A toy quadcopter shaped like an airliner needs its upright tail fin. It steers nothing; it makes the toy read as an airliner.

- Datum: x runs aft from the nose, z up from the floor, and the fin stands in the plane y = 0.
- It is fixed to a foam tail, whose crown is at z = 77.6 at x = 330, 75 at x = 360 and 72.4 at x = 380, near the tail's end. A seat up to 2 mm deep may be sunk into the crown between x = 325 and 382.
- Stay within x = 440 and z = 140.
- Weigh under 2 g: the craft balances at x = 156, so each gram here needs more than a gram in the nose.
- Show a rudder on both sides.
- Bear the craft's weight of 1 N when it lies on its back.
- The foam in stock weighs 150 kg/m³.
- 100,000 a year.

Weight far behind the balance point decides the material. In the 150 kg/m³ foam the fin, of about 9.4 cm³, weighs about 1.4 g, and glue joins it to a tail of the same foam.

Beads are fused in a shut mould that parts in the fin's middle plane. Both faces fall away from that plane, so the fin leaves the mould without side cores.

The foot is a tongue 1.5 to 2 mm deep, which locates the fin in its groove. At the tail's surface the fin flares to about 10 mm, which spreads the glue joint and blends the two shapes. Above that it thins to about 5.2 mm at mid height and 2.8 mm at the top. The leading edge sweeps back and the tip ends near x = 400, z = 127.

The rudder is only drawn: a hinge line and three short cross lines, 1.2 mm wide and 0.5 mm deep, on each side.

The model, in build123d:

```python
"""Fin."""

import functools
import math
from itertools import accumulate
from build123d import *

PANEL_W, PANEL_DEPTH = 1.2, 0.5  # panel lines
FIN = [  # x and height of the leading and of the trailing edge, half thickness, and its share near the trailing edge
    (329, 76.2, 379.4, 71, 2.8, 0.9), (325.5, 77.6, 381, 72.2, 5, 0.9), (326.5, 78.8, 381.8, 73.4, 4.6, 0.88), (329.5, 80, 382.4, 74.8, 3.6, 0.8), (334, 81.6, 383.4, 77.4, 3.2, 0.72),
    (340, 84.2, 385, 82, 3, 0.68), (348.5, 91, 388, 91, 2.8, 0.7), (356, 100, 391.2, 100, 2.6, 0.74), (365, 112, 395.2, 112, 2.4, 0.78), (372, 121, 398.4, 121, 2.2, 0.8),
    (377, 125, 399.6, 125, 2, 0.8), (384, 126.6, 399, 126.6, 1.4, 0.8)]
RUDDER_HINGE, RUDDER_LINES, RUDDER_W = ((377, 79), (390, 117)), (0, 0.3, 1), 4.6


def smooth(given, count, crowd):
    """Rows on smooth curves through the given ones, which never overshoot them; crowd draws them together toward the first row, or the last if negative."""
    steps = [math.hypot(b[0] - a[0], b[1] - a[1]) for a, b in zip(given, given[1:])]
    rates = [[(v - u) / h for u, v in zip(a, b)] for a, b, h in zip(given, given[1:], steps)]
    slopes = [rates[0], *([2 * p * q / (p + q) if p * q > 0 else 0 for p, q in zip(a, b)] for a, b in zip(rates, rates[1:])), rates[-1]]
    rows = []
    for f in (i / (count - 1) for i in range(count)):
        s, k = sum(steps) * (f - crowd * f * (1 - f)), 0
        while k < len(steps) - 1 and s > steps[k]:
            s, k = s - steps[k], k + 1
        t, h = s / steps[k], steps[k]
        rows.append([(1 + 2 * t) * (1 - t) ** 2 * a + t * (1 - t) ** 2 * h * p + t * t * (3 - 2 * t) * b + t * t * (t - 1) * h * q
                     for a, b, p, q in zip(given[k], given[k + 1], slopes[k], slopes[k + 1])])
    return rows


@functools.cache
def fin_blank():
    """Sections with round edges; the lowest make the foot, a tongue that lies in a groove of the tail."""
    wires, run = [], None
    for front, z, back, back_z, half, aft in smooth(FIN, 30, 0.6):
        shape = [(0, 0), (0.012, 0.44), (0.045, 0.76), (0.12, 0.95), (0.3, 1), (0.6, 0.6 + 0.4 * aft), (0.88, aft), (0.96, 0.88 * aft), (0.99, 0.52 * aft), (1, 0)]
        run = run or [0, *accumulate(math.hypot(45 * (b[0] - a[0]), 3.5 * (b[1] - a[1])) for a, b in zip(shape, shape[1:]))]
        nose, chord = Vector(front, 0, z), Vector(back - front, 0, back_z - z)
        wires.append(Wire([Edge.make_spline([nose + chord * u + Vector(0, side * v * half) for u, v in shape], parameters=run) for side in (1, -1)]))
    return Solid.make_loft(wires)


foot, head = (Vector(p) for p in RUDDER_HINGE)
across = [foot + (head - foot) * share for share in RUDDER_LINES]
with BuildPart() as rudder:
    with BuildSketch(Plane.XZ.offset(0.2)):
        for a, b in ((foot, head), *((p, p + Vector(RUDDER_W, 0)) for p in across)):
            SlotCenterPoint((a + b) / 2, b, PANEL_W)
    extrude(amount=8)
    add(fin_blank().moved(Location((0, PANEL_DEPTH, 0))), mode=Mode.SUBTRACT)
with BuildPart() as fin:
    add(fin_blank())
    add([rudder.part, rudder.part.mirror(Plane.XZ)], mode=Mode.SUBTRACT)

result = fin.part
```
